The cable of a hand-carried hot plate comes up from below and has to turn into a hollow carrying bar. This part makes the turn and houses the joints between cable cores and heat-proof wires. Heights are in mm above its lower end.

- Cable: 10 diameter, seven cores, held by an M16 x 1.5 gland with 8 of thread, from below.
- Bar: a flat upright face, 40 high, centred at height 30, with a 16.5 hole there for the wires and 4.5 screw holes 12 above and below it. M4 screws come from inside the bar and reach 8 beyond its face.
- A 16 mm bush in the wires' way is pressed 6.5 deep into the part.
- The joints are made from above; an M30 x 1.5 screw cap with 10 of length closes the top.
- Rain, knocks; about 240 from a plate at 280 °C.
- 150 a year.

Gland and cap lie on one axis, so the body is a turned pot, 48 mm in diameter and 74 mm high. Acetal insulates the joints, takes knocks and cuts clean threads; at this distance from the plate it needn't be metal.

A 25 mm bore gives the seven cores room for their splices. Below it the M16 thread takes the gland. Above it the M30 thread opens wider than the bore, so the joints can be drawn out and crimped. Below that thread its core bore runs on for 4 mm, as room for the tap's lead.

A flat is milled 21 mm from the axis and lies against the bar. From it a 16 mm hole runs into the bore, for bush and wires, with an M4 thread 12 mm to either side. The wall there is 8.5 mm, so screws that reach in 8 mm don't touch the cores.

The model, in OpenSCAD:

```openscad
// Cable pot. Turns the cores of the heater's cable into the bar. The flat toward +y lies on the bar.

$fn = 96;

HOOD_TOP = 476;
CARRY_H = 40;
CARRY_W = 30;
CARRY_Y = HOOD_TOP + CARRY_H / 2;
POT_Y = 466;
POT_Z = 36;
POT_H = 74;
POT_FLAT = POT_Z - CARRY_W / 2;
POT_BORE = 25;
POT_THREAD = 30;
POT_BUSH = 16;
POT_SCREWS = [-12, 12];

eps = 0.01;

middle = CARRY_Y - POT_Y;
neck = POT_H - 12;
core = (POT_THREAD - 1.5) / 2;

// A hole from the flat toward -y, at height z.
module drill(d, depth, z) {
    translate([0, POT_FLAT + eps, z])
        rotate([90, 0, 0])
            cylinder(d = d, h = depth + eps);
}

difference() {
    // M16 x 1.5 below, M30 x 1.5 above
    rotate_extrude()
        polygon([
            [8, 0], [22, 0], [24, 2], [24, POT_H],
            [POT_THREAD / 2, POT_H], [POT_THREAD / 2, neck],
            [core, neck], [core, neck - 4],
            [POT_BORE / 2, neck - 4], [POT_BORE / 2, 8], [8, 8]
        ]);

    translate([-20, POT_FLAT, -eps])
        cube([40, 30 - POT_FLAT, POT_H + 2 * eps]);

    drill(POT_BUSH, 13, middle);
    for (z = POT_SCREWS)
        drill(4, 10, middle + z);  // M4
}
```
